Powder leaves a standing steel spout, 24.5 mm outside, and a housing turns round that spout at up to 60 rpm. Behind the housing's 27 mm throat sits a ball bearing that the powder's dust must not reach. We need the part that keeps it out.

All diameters are about the spout's axis. In the throat is a groove, 30.5 mm in diameter and 2 mm wide, with a solid wall on each side, so the part has to go in through the 27 mm opening. The spout leaves only 1.25 mm of that opening free all round, but it unscrews toward the front, off a 20 mm shaft end that stays in the opening. It is also the bearing's nut, tightened to 10 N m and set in vacuum-grade locking compound. The part turns with the housing and wipes the spout. It must let gas through, because the bearing's room is pumped down to 0.01 mbar and refilled with argon this way. Nothing may be added that gives off vapour. The temperature is 0 to 80 °C. Make it easy to renew; we need 300 a year for new units.

A rubber lip would shut the bearing's room off from the pump. Felt stops dust and still breathes. I use dry PTFE needle felt, which slides on steel without oil, so there is nothing to evaporate. The rubbing speed is low: π x 24.5 mm x 60 rpm is 77 mm/s.

The ring is cut with round knife dies from 2 mm sheet, the groove's width, the hole first. It measures 31 mm outside and 24 mm inside, so its web is 3.5 mm wide. Between groove and spout there is 3 mm. The felt is squeezed by 14%, which holds it in the groove and keeps it on the spout as it wears. In a new unit it goes in before the shaft and the spout: it is soft enough to be folded through the 27 mm throat and opened out in the groove, so no retaining ring is needed there. To renew it, the spout has to come off. The new ring is slipped over the shaft's end and worked through the 3.5 mm left round it; the spout is then screwed back through the ring to 10 N m, with fresh locking compound. That is not the easy renewal you asked for. For that, the groove's front wall must become a ring that screws out of the housing, so that the felt can be changed over the spout's free end.

CAD program (CadQuery, mm):

```python
"""Felt ring."""

import cadquery as cq

FELT_D, FELT_BORE, FELT_T = 31, 24, 2  # keeps powder from the bearing, and lets its room breathe

result = cq.Workplane("XY").circle(FELT_D / 2).circle(FELT_BORE / 2).extrude(FELT_T)
```
